Design the body of a robot's spring balancer. Three nested compression springs, 268, 212 and 164 mm outside, press forward on its front wall with 17 to 35 kN in all. Distances are from the axis on which it rocks, forward positive.

- **Springs:** the outer one seats at +345. The piston behind them is 272 across, starts at −108 and moves 233 forward. Its seats step 5 mm forward from each spring to the next one in, and all three springs work at equal length.
- **Pivots:** two pins with 46 mm stubs, 25 long, pressed in from the sides. Their shoulders are 332 mm apart. Bearing blocks stand 333 apart and reach 52 behind the axis.
- **Front:** a rod guide with a 110 mm spigot seats at +378, held by six M10 screws on a 146 circle.
- **Rear:** a plate closes it at −111 with eight M10 on a 312 circle. When the rod is unhooked, the piston rests on this plate with 17 kN.

It needs a point to lift it by. 3,000 a year, outdoors never.

The piston sets the bore: 280 mm gives it 4 mm all round, and the outer spring 6. The wall is 10 mm. The full 35 kN pulls it with only 4 MPa on average. Round the pivots it is bent as well: each takes 17.5 kN about 50 mm outside the middle of the wall, or some 860 N m, which adds roughly 100 MPa. Ductile iron yields at 250 MPa or more, so strength isn't what limits it.

One sand casting in ductile iron, round a core, brings the front wall, the pivot bosses and the rear flange together. The front wall has stepped seats at 345, 350 and 355 mm. The recesses for the middle and inner springs are 2 mm wider than these and centre them, and the steps match the piston's, so the springs stay equally long.

Bosses of 80 mm take the pivots' stubs, each with half the load. The rear flange, about 340 across, is wider than the gap between the blocks, but lies behind them. With the rod unhooked, its eight threads hold 2.1 kN each, which is little for M10. But the springs would throw the plate off, so its screws may be loosened only while a press holds the piston, and a warning beside them must say so, which the model still lacks. A lug on top has a 10 mm hole for lifting. It is only 10 mm thick, because the shackles whose pins fit the hole are narrow: one for half a tonne has an 8 mm pin and opens 12 mm. A lug of 18 mm would take no common one.

Both ends are turned. The guide's bore and the pivots' seats are bored.

The part in build123d (millimetres):

```python
"""Balancer barrel. It rocks on the y axis; z points forward from there, and -x points up."""

import math
from functools import cache
from typing import NamedTuple
from build123d import *

STOCK = 3
LEAD_IN = 0.6
PITCH = {3: 0.5, 4: 0.7, 5: 0.8, 6: 1, 8: 1.25, 10: 1.5, 12: 1.75, 16: 2, 20: 2.5, 24: 3}
CLEAR = {3: 3.4, 4: 4.5, 5: 5.5, 6: 6.6, 8: 9, 10: 11, 12: 13.5, 16: 17.5, 20: 22}
HEAD = {3: 5.5, 4: 7, 5: 8.5, 6: 10, 8: 13, 10: 16, 12: 18, 16: 24, 20: 30}
BARREL_R, BARREL_WALL, BARREL_REAR, BARREL_FRONT, SPRING_WALL = 150, 10, -111, 378, 345
TRUNNION_D = 50
TRUNNION_Y = 166
GUIDE_D = 110
SPRINGS = {"outer": (23, 268, 5.75, 695, "right"), "middle": (19, 212, 7.25, 665, "left"), "inner": (16, 164, 9.25, 605, "right")}
SPRING_STEP, SPRING_PLAY = 5, 1  # the piston has a step to centre each spring, the barrel only for the middle and inner ones
X, Y, Z = Vector(1, 0, 0), Vector(0, 1, 0), Vector(0, 0, 1)
CUT = Mode.SUBTRACT


def polar(r, angle, centre=(0, 0)):
    return centre[0] + r * math.cos(math.radians(angle)), centre[1] + r * math.sin(math.radians(angle))


def ring(d, count, start=0, centre=(0, 0)):
    return [polar(d / 2, start + 360 * k / count, centre) for k in range(count)]


def corners(w, h, r=0, centre=(0, 0)):
    return [(centre[0] + i * w / 2, centre[1] + j * h / 2, r) for i, j in ((-1, -1), (1, -1), (1, 1), (-1, 1))]


def spot(axis, level, at=(0, 0)):
    """The point at a level along X, Y or Z; at gives its other two coordinates in their order."""
    return Vector(level, at[0], at[1]) if abs(axis.X) else Vector(at[0], level, at[1]) if abs(axis.Y) else Vector(at[0], at[1], level)


def seen_along(axis, point):
    return [v for v, w in zip(point, axis) if not w]


def facing(origin, way, across=None):
    return Plane(origin, x_dir=across or (Y if abs(way.X) > 1e-6 and abs(way.Y) < 1e-6 else X if abs(way.X) < 1e-6 else Z), z_dir=way).location


def heading(frame, way):
    return (frame * Pos(way)).position - frame.position


def outline(points, to_space):
    """A closed wire through corners (u, v) or (u, v, radius)."""
    places, runs = [to_space(p) for p in points], []
    for k, p in enumerate(places):
        r = points[k][2] if len(points[k]) > 2 else 0
        a, b = (places[k - 1] - p).normalized(), (places[(k + 1) % len(places)] - p).normalized()
        half = math.radians(a.get_angle(b)) / 2
        runs.append([p + a * (r / math.tan(half)), p + (a + b).normalized() * (r / math.sin(half) - r), p + b * (r / math.tan(half))] if r else [p])
    return chained(runs)


def chained(runs):
    edges = []
    for run, after in zip(runs, runs[1:] + runs[:1]):
        edges += [Edge.make_three_point_arc(*run)] if len(run) == 3 else []
        edges += [Edge.make_line(run[-1], after[0])] if (run[-1] - after[0]).length > 1e-5 else []
    return Wire(edges)


def shape(axis, level, points):
    return outline(points, lambda p: spot(axis, level, p))


def prism(wire, axis, length, edge=(0, 0), **how):
    solid = Solid.extrude(Face(wire), axis * length)
    for end, r in zip((0, -1), edge):
        solid = solid.fillet(r, solid.faces().sort_by(Axis((0, 0, 0), axis * length))[end].edges()) if r else solid
    add(solid, **how)


def slab(axis, points, a, b, **how):
    prism(shape(axis, a, points), axis, b - a, **how)


def turned(profile, axis=Z, at=(0, 0)):
    return Solid.revolve(Face(outline(profile, lambda p: spot(axis, p[1], (at[0], at[1] - p[0])))), 360, Axis(spot(axis, 0, at), axis))


def turn(profile, axis=Z, at=(0, 0), **how):
    """Revolves corners (radius, level) or (radius, level, fillet)."""
    add(turned(profile, axis, at), **how)


def bosses(axis, places, d, root, top, edge=2, draft=2, **how):
    flare = abs(top - root) * math.tan(math.radians(draft))
    add([turned([(0, root), (d / 2 + flare, root), (d / 2, top, edge), (0, top)], axis, at) for at in places], **how)


class Seat(NamedTuple):
    """A milled face or bore: the middle of its floor, its open side, its diameter or (width, height, radius), and its depth."""
    at: Vector
    way: Vector
    size: object
    deep: float
    kind: str = "face"  # face, fit (with a lead-in), line (a fit that is bored from the far side, with the bore there), slot (as wide as its cutter), or back (cut from behind, through the bore)

    def solid(self):
        if isinstance(self.size, tuple):
            level = self.at.dot(self.way) * sum(self.way)
            floor = shape(self.way, level, corners(*self.size, seen_along(self.way, self.at)))
            return Solid.extrude(Face(floor), self.way * self.deep)
        r, h, lead = self.size / 2, self.deep, LEAD_IN * (self.kind in ("fit", "line"))
        return facing(self.at, self.way) * turned([(0, 0), (r, 0), *([(r, h - lead)] if lead else []), (r + lead, h), (0, h)])


def seat(way, level, size, deep=STOCK + 2, at=(0, 0), kind="face"):
    return Seat(spot(way, level, at), way, size, deep, kind)


def bore(way, floor, mouth, d, at=(0, 0)):
    return seat(way, floor, d, abs(mouth - floor), at, "fit")


class Hole(NamedTuple):
    """A drilled hole: its mouth, its way into the metal, its diameter and the depth of its full diameter."""
    at: Vector
    way: Vector
    d: float
    deep: float
    kind: str = "drill"  # drill, flat, ream or tap
    thread: float = 0
    pitch: float = 0

    def solid(self):
        r, core = self.d / 2, round(self.d - self.pitch, 2) / 2
        point = core * math.tan(math.radians({"flat": 0, "ream": 31}.get(self.kind, 31 if self.d > 25 else 20)))
        return facing(self.at, self.way) * turned([(0, 0), (r, 0), *([(r, self.thread), (core, self.thread)] if self.thread else []), (core, self.deep), (0, self.deep + point)])

    def within(self, frame):
        return self._replace(at=(frame.inverse() * Pos(self.at)).position, way=Vector([round(v, 9) for v in heading(frame.inverse(), self.way)]))


def drilled(way, level, places, d, deep, kind="drill"):
    return [Hole(spot(way, level, at), way, d, deep, kind) for at in places]


def tapped(at, way, d, thread, pitch=0):
    pitch = pitch or PITCH[d]
    return Hole(Vector(at), way, d, thread + 2 * pitch, "tap", thread, pitch)


class Screws(NamedTuple):
    """A set of cap screws: size, length, the thickness that they clamp, their way in and the seats of their heads."""
    d: int
    length: float
    grip: float
    way: Vector
    seats: list

    def through(self, sink=0, skip=0):
        sinks = [Hole(p - self.way * sink, self.way, HEAD[self.d] + 2, sink, "flat") for p in self.seats if sink]
        return sinks + [Hole(p + self.way * skip, self.way, CLEAR[self.d], self.grip - skip + 1) for p in self.seats]

    def threads(self, deep=0):
        return [tapped(p + self.way * self.grip, self.way, self.d, deep or self.length - self.grip + 2 * PITCH[self.d]) for p in self.seats]

    def moved(self, frame):
        return self._replace(way=Vector([round(v, 9) for v in heading(frame, self.way)]), seats=[(frame * Pos(p)).position for p in self.seats])

    def within(self, frame):
        return self.moved(frame.inverse())


def screws(d, length, grip, way, level, places):
    return Screws(d, length, grip, way, [spot(way, level, at) for at in places])


def machine(cuts):
    """Cuts the seats one by one, then the counterbores, then the holes."""
    for cut in cuts:
        if isinstance(cut, Seat):
            add(cut.solid(), mode=CUT)
    for kinds in (("flat",), ("drill", "ream"), ("tap",)):
        holes = [cut.solid() for cut in cuts if cut.kind in kinds]
        if holes:
            add(holes, mode=CUT)


END_SCREWS = screws(10, 25, 10, Z, BARREL_REAR - 10, ring(312, 8, 22.5))
GUIDE_SCREWS = screws(10, 35, 18, -Z, BARREL_FRONT + 18, ring(146, 6))
SPRING_LEVEL = {which: k * SPRING_STEP for k, which in enumerate(SPRINGS)}
BARREL_STEPS = [(SPRINGS[which][1] / 2 + SPRING_PLAY + lead, SPRING_WALL + SPRING_LEVEL[which] - lead * SPRING_STEP) for which in ("middle", "inner") for lead in (1, 0)]
BARREL_SKIN = [(0, BARREL_REAR - 2.5), (170, BARREL_REAR - 2.5), (172, -88, 8), (BARREL_R + 1, -82, 8), (BARREL_R, SPRING_WALL + 14, 20), (122, SPRING_WALL + 16, 4), (118, BARREL_FRONT - 6, 6), (90, BARREL_FRONT - 5, 3), (88, BARREL_FRONT + STOCK), (0, BARREL_FRONT + STOCK)]
BARREL_CORE = [(0, BARREL_REAR - 50), (BARREL_R - BARREL_WALL, BARREL_REAR - 50), (BARREL_R - BARREL_WALL, SPRING_WALL, 6), *BARREL_STEPS, (GUIDE_D / 2 - STOCK, BARREL_STEPS[-1][1]), (GUIDE_D / 2 - STOCK, BARREL_FRONT + 50), (0, BARREL_FRONT + 50)]


@cache
def barrel_casting():
    with BuildPart() as barrel:
        turn(BARREL_SKIN)
        for side in (1, -1):
            bosses(Y, [(0, 0)], 80, side * 135, side * (TRUNNION_Y + STOCK), draft=8)
        slab(Y, [(-140, 150, 2), (-140, 215, 2), (-170, 200, 10), (-170, 165, 10)], -5, 5)  # lifting lug, for a shackle that opens 12 mm
        turn(BARREL_CORE, mode=CUT)
    return barrel.part


BARREL_CUTS = [seat(-Z, BARREL_REAR, 350), seat(Z, BARREL_FRONT, 184), bore(Z, SPRING_WALL - 1, BARREL_FRONT, GUIDE_D),
               *[cut for side in (1, -1) for cut in (seat(Y * side, side * TRUNNION_Y, 100), bore(Y * side, side * 135, side * TRUNNION_Y, TRUNNION_D - 4))],
               *drilled(-Y, 6, [(-160, 182)], 10, 14), *END_SCREWS.threads(), *GUIDE_SCREWS.threads()]

with BuildPart() as barrel:
    add(barrel_casting())
    machine(BARREL_CUTS)

result = barrel.part
```
